This gear turns the drive through a right angle in a small gearbox and passes it to the next shaft. Heights are from the motor's axis, in mm, along the gear's own pin.

- Motor pinion: acetal, 8 teeth, module 0.5, 20°, profile shift +0.3, 5.15 across the tips. It points at the pin and covers 5.15 to 9.15 from the pin's axis. Ratio wanted: 3:1.
- Next gear: acetal, 30 teeth, shift -0.2, on an axis 11.15 away, from -1.2 to 0.8. Ratio wanted: 2:1.
- Pin: steel, 2 across, fixed.
- End stops: a housing boss at -4.35 and another gear's face at 3.1.
- A sleeve 4.6 across turns on the next axis, below the 30-tooth gear.

At motor stall (6 V, 1.2 A; 10,500 rpm when free) the gear carries up to 0.02 N m. It runs at about 2,800 rpm, greased once. We need 10,000 a year.

Both mating gears are acetal, so this one is PA6; unlike plastics wear less against each other. The loads are small: 20 N mm at a 3.75 pitch radius is 5.3 N on the spur teeth. Over the 2 mm of face in mesh that bends their roots with some 18 N/mm², and moist PA6 yields at about 40.

The ratios give 24 face teeth and a 15-tooth spur pinion, moulded as one piece. The face teeth lie between radii 5.7 and 6.9, inside the motor pinion's length, so a small axial error of the motor does no harm. Their tips stop at -1.65, which leaves 0.45 under the 30-tooth gear that overlaps them.

The disc below is 14 across and clears the neighbouring sleeve by 1.85. Above it the part only gets narrower: face teeth, spur, then a 4.2 sleeve up to 2.95. All teeth therefore draw from one mould half and stay true to each other. The 2.15 bore runs freely on the pin, and 0.15 of play remains to the stop at each end. Upward the gear can use only half of it: after 0.075 the floor between the face teeth, at -2.65, meets the motor pinion's tips. The tooth thrust pushes the gear the other way, down onto the boss, so the two don't bind.

The part in CadQuery (millimetres):

```python
"""Crown gear. Face teeth for the motor's pinion, and the first spur pinion."""

import math
import cadquery as cq

gear_bore = 2.15
module, pressure_angle, backlash = 0.5, 20, 0.1
pinion_teeth = 8
crown_teeth = 24
small_teeth = 15
pinion_shift = 0.3
small_shift = 0.2
crown_z = -4.2
second_z = -1.2
third_z = 3.1
end_play = 0.15


def slope(degrees):
    return math.tan(math.radians(degrees))


def polar(r, degrees):
    return r * math.cos(math.radians(degrees)), r * math.sin(math.radians(degrees))


def post(d, z0, z1, draft):
    """A round boss or core pin that is d across at z0 and narrows toward z1."""
    small = d / 2 - abs(z1 - z0) * slope(draft)
    return turned([(0, z0), (d / 2, z0), (small, z1), (0, z1)])


def turned(profile):
    """A solid of revolution about Z from its (r, z) corners."""
    return cq.Workplane("XZ").polyline(profile).close().revolve(360, (0, 0), (0, 1))


def wheel_of(teeth, shift, z0, z1):
    """An involute wheel; the backlash is shared between it and its mate."""
    r, alpha = module * teeth / 2, math.radians(pressure_angle)
    base, tip, root = r * math.cos(alpha), r + module * (1 + shift - max(shift, 0) / 2), r - module * (1.4 - shift)

    def half_angle(radius):
        a = math.acos(min(base / radius, 1))
        thickness = module * (math.pi / 2 + 2 * shift * math.tan(alpha)) - backlash / 2
        return math.degrees(thickness / (2 * r) + math.tan(alpha) - alpha - math.tan(a) + a)

    start = max(base, root)
    middle = (start + tip) / 2
    at_start, at_middle, at_tip = half_angle(start), half_angle(middle), half_angle(tip)

    outline = cq.Workplane("XY", origin=(0, 0, z0)).moveTo(*polar(root, -at_start))
    for k in range(teeth):
        a = k * 360 / teeth
        if k > 0:
            outline = outline.lineTo(*polar(root, a - at_start))
        if root < base:
            outline = outline.lineTo(*polar(base, a - at_start))
        outline = (
            outline.threePointArc(polar(middle, a - at_middle), polar(tip, a - at_tip))
            .lineTo(*polar(tip, a + at_tip))
            .threePointArc(polar(middle, a + at_middle), polar(start, a + at_start))
        )
        if root < base:
            outline = outline.lineTo(*polar(root, a + at_start))
    return outline.close().extrude(z1 - z0)


def bore(d, z0, z1):
    """A plain bore with a lead-in at its lower mouth."""
    return turned([(0, z0), (d / 2 + 0.3, z0), (d / 2, z0 + 0.3), (d / 2, z1), (0, z1)])


crown_root = -module * (pinion_teeth / 2 + pinion_shift + 1)
crown_tip = crown_root + 2 * module
second_step = second_z + 2

inner, outer = module * crown_teeth / 2 - 0.3, module * crown_teeth / 2 + 0.9


def tooth_section(root, tip):
    return [(-root / 2, crown_root), (root / 2, crown_root), (tip / 2, crown_tip), (-tip / 2, crown_tip)]


tooth = (
    cq.Workplane("YZ", origin=(inner, 0, 0))
    .polyline(tooth_section(0.86, 0.34))
    .close()
    .workplane(offset=outer - inner)
    .polyline(tooth_section(1.24, 0.22))
    .close()
    .loft()
)
teeth = (
    cq.Workplane("XY")
    .polarArray(0, 180 / crown_teeth, 360, crown_teeth)
    .eachpoint(lambda loc: tooth.val().moved(loc))
)

result = (
    cq.Workplane("XY", origin=(0, 0, crown_z))
    .circle(outer + 0.1)
    .extrude(crown_root - crown_z)
    .union(teeth)
    .union(wheel_of(small_teeth, small_shift, crown_root, second_step + 0.2))
    .union(post(4.2, second_step, third_z - end_play, 1))
    .cut(bore(gear_bore, crown_z, third_z))
)
```
